We need a cover for the battery bay in the back of a walking toy, one per toy, 100,000 a year. Measure from the axis of its M2.5 screw, and inward from the toy's back face.

The recess is 51.2 wide, from 11.3 to 70.4 above the screw, 1.5 deep, with 3.8 corner radii. Below it a pocket 13.4 wide and 7.5 deep surrounds the screw; the nut sits behind its floor. At the top two slots, 5.4 wide and 7.75 off centre, run 1 mm behind the recess's edge, between 1.4 and 3.3 deep. On the toy's back a pad 0.8 high meets each side of the recess from 31.4 to 68.1 up, and a groove 1.4 wide and 0.4 deep meets its top edge 13.7 off centre on each side; pads and groove run on over the cover.

The bay is 46 wide, from 13.5 to 68.1 up. Three upright AA cells, up to 14.5 across, lie 15.5 apart with their axes 8.9 deep. Together they weigh 69 g and strike the cover when the toy falls 850 mm; it must stay shut. The screw has a 5 mm head and a 1.8 mm waist, 3.4 long, and must stay with the cover when undone.

The cells bring 0.069 x 9.81 x 0.85 = 0.58 J to the cover's inside, and a plain sheet would bow until its top edge unhooks. I mould it in ABS, 1.4 mm thick, and stiffen it where there is room. Two ribs, 0.9 mm thick and 5 high, stand in the valleys between the cells, about 0.5 mm clear of the largest. A rim 2.5 mm high runs just inside the bay's lower wall. Their roots have 0.4 mm fillets.

That alone doesn't settle the drop. The ribbed section has 117 mm4, and reaches 45 MPa at the ribs' tips under 990 N mm. Over 58 mm, with 2300 MPa for ABS, it then stores at most 990 x 990 x 58 / (2 x 2300 x 117) = 106 N mm, or 0.11 J of the 0.58 J. The floor that the toy lands on must take the rest, so moulded samples with cells in them must be dropped 850 mm onto their backs, and stay shut, before the cover is released.

Two lugs, 5 mm wide, reach 1.2 mm past the top edge into the slots, so one screw is enough. At the bottom a tab steps down to a tongue 1.9 mm thick on the pocket's floor. Its hole begins with a lip of 2.1 mm, 0.8 thick, then opens to 2.8. The thread is turned through the lip once; after that the waist runs free in it and the screw can't fall out. A low collar surrounds the head.

CAD program (build123d, mm):

```python
"""Battery door, drawn in its place in the toy: z is up, and the screw's axis lies at x = 0, z = 118.4. The toy's back face is at y = -33, and +y is inward."""

import math
from build123d import *

WALL = 1.4
DRAFT = math.tan(math.radians(1))
CORE_DRAFT = math.tan(math.radians(0.7))
BACK_Y = -33
SIDE_PAD = [(18.3, 180.5), (25.5, 186.6), (32, 182.3), (35.2, 182.2), (35.2, 156.8), (33, 156.6), (27, 150), (25.3, 149.8), (18.6, 155.8)]
RELIEF = 0.8
GROOVES = [[(17.5, 192), (5.2, 181.6)], [(26, 143.8), (14.1, 154.5)]]  # half of each, from its end inward
GROOVE_W, GROOVE_DEPTH = 1.4, 0.4
DOOR_X = 25.3
DOOR_Z0 = 130
DOOR_Z1 = 188.5
DOOR_R = 3.5
DOOR_SCREW_Z = 118.4
TAB_X, TONGUE_D, TAB_FLOOR = 6.4, 8, -25.5
DOOR_LIP, DOOR_LIP_D = 0.8, 2.1  # the screw is turned in through this lip, which then keeps it by its waist
DOOR_RIB_T, DOOR_RIB_H, DOOR_RIB_R, DOOR_RIM_X, DOOR_RIM_H = 0.9, 5, 0.4, 21.5, 2.5  # on the door's inside
CELL_PITCH = 15.5
BAY_X = 23
BAY_Z = 159.2
BAY_L = 54.6
BAY_Z0, BAY_Z1 = BAY_Z - BAY_L / 2, BAY_Z + BAY_L / 2
LUG_X, LUG_W, LUG_H = CELL_PITCH / 2, 5, 1.2
TONGUE_Y = TAB_FLOOR - 1.9


def spot(along, t, a, b):
    """The point at t along an axis, with a and b on the other two axes in the order x, y, z."""
    return Vector({"x": (t, a, b), "y": (a, t, b), "z": (a, b, t)}[along])


def both(half):
    """A symmetric outline from its right half."""
    return [*half, *((-a, b) for a, b in reversed(half))]


def inset(points, by):
    """The outline whose sides lie so much further in."""
    turn = math.copysign(1, sum(a[0] * b[1] - a[1] * b[0] for a, b in zip(points, points[1:] + points[:1])))
    out = []
    for before, here, after in zip(points[-1:] + points[:-1], points, points[1:] + points[:1]):
        u, v = (Vector(here) - Vector(before)).normalized(), (Vector(after) - Vector(here)).normalized()
        shift = Vector(-u.Y - v.Y, u.X + v.X) * (turn * by / (1 + u.dot(v)))
        out.append((here[0] + shift.X, here[1] + shift.Y))
    return out


def outline(along, t, points, radii=0):
    """A closed outline across an axis, with rounded corners."""
    radii = radii if isinstance(radii, list) else [radii] * len(points)
    corners = [spot(along, t, a, b) for a, b in points]
    bends = []
    for before, here, after, r in zip(corners[-1:] + corners[:-1], corners, corners[1:] + corners[:1], radii):
        u, v = (before - here).normalized(), (after - here).normalized()
        half = math.acos(u.dot(v)) / 2
        bends.append([here + u * (r / math.tan(half)), here + (u + v).normalized() * (r / math.sin(half) - r),
                      here + v * (r / math.tan(half))] if r else [here])
    edges = []
    for bend, following in zip(bends, bends[1:] + bends[:1]):
        edges += [Edge.make_three_point_arc(*bend)] if len(bend) > 1 else []
        edges.append(Edge.make_line(bend[-1], following[0]))
    return Wire(edges)


def slab(points, along, *levels, radii=0):
    """An outline drawn along an axis; each level is a place, or (place, inset)."""
    levels = [level if isinstance(level, tuple) else (level, 0) for level in levels]
    radii = radii if isinstance(radii, list) else [radii] * len(points)
    return Solid.make_loft([outline(along, t, inset(points, by), [max(r - by, 0.2) * (r > 0) for r in radii]) for t, by in levels], ruled=True)


def drafted(points, along, wide, narrow, radii=0, draft=DRAFT):
    """An outline that has its size at one place and tapers toward another."""
    return slab(points, along, wide, (narrow, abs(wide - narrow) * draft), radii=radii)


def flared(points, along, narrow, wide, radii=0, draft=DRAFT):
    """An outline that has its size at one place and widens toward another."""
    return drafted(points, along, narrow, wide, radii, -draft)


def rect(a0, a1, b0, b1):
    return [(a0, b0), (a1, b0), (a1, b1), (a0, b1)]


def ring(section, along, a=0, b=0):
    """A closed section of (place along the axis, radius), revolved about the axis through a, b."""
    face = Face(Wire.make_polygon([spot(along, t, a + r * 0.6, b + r * 0.8) for t, r in section]))
    return Solid.revolve(face, 360, Axis(spot(along, 0, a, b), spot(along, 1, 0, 0)))


def turned(profile, along, a=0, b=0):
    """A round body that is solid up to its axis."""
    first, last = profile[0], profile[-1]
    return ring([(first[0], 0)] * (first[1] > 0) + list(profile) + [(last[0], 0)] * (last[1] > 0), along, a, b)


def peg(d, along, a, b, start, end, draft=0):
    """A round pin or hole of size d at its start, that widens by the draft toward its end."""
    return turned([(start, d / 2), (end, d / 2 + abs(end - start) * draft)], along, a, b)


def pair(shape):
    return [shape, shape.mirror(Plane.YZ)]


def groove(half):
    """A V-sided groove in the back, from one side across the middle to the other."""
    (x0, z0), (x1, z1) = half
    up = math.copysign(GROOVE_W / 2, z1 - z0)
    slant = math.hypot(x0 - x1, z0 - z1) / (x0 - x1)
    shift = abs(up) * (slant - 1) * (x0 - x1) / abs(z0 - z1)
    near = [(x0, z0 + up * slant), (x1 + shift, z1 + up)]
    far = [(x0, z0 - up * slant), (x1 - shift, z1 - up)]
    return slab(both(near) + both(far)[::-1], "y", (BACK_Y - 0.1, -0.1), (BACK_Y + GROOVE_DEPTH, GROOVE_DEPTH))


def side_pads(reach):
    return pair(slab(SIDE_PAD, "y", (BACK_Y - RELIEF, RELIEF), (BACK_Y + 0.1, 0), (reach, (BACK_Y - reach) * CORE_DRAFT)))


def door_outline(gap, *levels):
    return slab(rect(-DOOR_X - gap, DOOR_X + gap, DOOR_Z0 - gap, DOOR_Z1 + gap), "y", *levels, radii=DOOR_R + gap)


TAB = [(BACK_Y, DOOR_Z0 + 1), (BACK_Y, 127), (TONGUE_Y, 123.6), (TONGUE_Y, 122.6), (TAB_FLOOR, 122.6), (TAB_FLOOR, 124.4), (BACK_Y + WALL, 128),
       (BACK_Y + WALL, DOOR_Z0 + 1)]

with BuildPart() as door:
    add(door_outline(0, BACK_Y, BACK_Y + WALL))
    add([pad & door_outline(0, BACK_Y - 2, BACK_Y + 0.5) for pad in side_pads(BACK_Y + 1)])
    add([groove(half) for half in GROOVES], mode=Mode.SUBTRACT)
    with BuildSketch(Plane.YZ):
        Polygon(*TAB, align=None)
    extrude(amount=TAB_X, both=True)
    with BuildSketch(Plane.XZ.offset(-TAB_FLOOR)):
        with Locations((0, DOOR_SCREW_Z)):
            Circle(TONGUE_D / 2)
            Rectangle(TONGUE_D, 5, align=(Align.CENTER, Align.MIN))
    extrude(amount=TAB_FLOOR - TONGUE_Y)
    add(ring([(TONGUE_Y + 0.2, 2.7), (TONGUE_Y - 1.4, 2.8), (TONGUE_Y - 1.4, 3.7), (TONGUE_Y + 0.2, 3.9)], "y", 0, DOOR_SCREW_Z))
    add(peg(DOOR_LIP_D, "y", 0, DOOR_SCREW_Z, TONGUE_Y - 1, TAB_FLOOR), mode=Mode.SUBTRACT)
    add(peg(2.8, "y", 0, DOOR_SCREW_Z, TONGUE_Y + DOOR_LIP, TAB_FLOOR + 1), mode=Mode.SUBTRACT)
    # Two lugs hook behind the top of the recess
    inside, top = BACK_Y + WALL, DOOR_Z1 + LUG_H
    lug = [(inside - 0.3, BAY_Z1 + 0.2), (inside + 1.5, BAY_Z1 + 0.2), (inside + 1.5, top), (inside + 0.4, top), (inside + 0.1, DOOR_Z1),
           (inside - 0.3, DOOR_Z1)]
    add(pair(slab(lug, "x", LUG_X - LUG_W / 2, LUG_X + LUG_W / 2)))
    # A rim inside the bay's lower wall and two ribs between the cells stiffen it against the cells' blow
    root, foot, rim, tip = inside - 0.3, BAY_Z0 + 0.1, inside + DOOR_RIM_H, inside + DOOR_RIB_H
    add(flared(rect(-DOOR_RIM_X, DOOR_RIM_X, foot, foot + DOOR_RIB_T), "y", rim, root, draft=CORE_DRAFT))
    side = [(root, foot + 0.4), (rim, foot + 0.4), (tip, foot + 2), (tip, BAY_Z1 - 4), (inside + 1.2, BAY_Z1 + 0.6), (root, BAY_Z1 + 0.6)]
    blade = flared(rect(LUG_X - DOOR_RIB_T / 2, LUG_X + DOOR_RIB_T / 2, DOOR_Z0, DOOR_Z1), "y", tip, root, draft=CORE_DRAFT)
    add(pair(blade & slab(side, "x", 0, DOOR_X)))
    roots = door.edges().filter_by_position(Axis.Y, inside - 0.01, inside + 0.01).filter_by_position(Axis.Z, foot + DOOR_RIB_T, BAY_Z1)
    fillet(roots.filter_by_position(Axis.X, -BAY_X, BAY_X), DOOR_RIB_R)

result = door.part
```
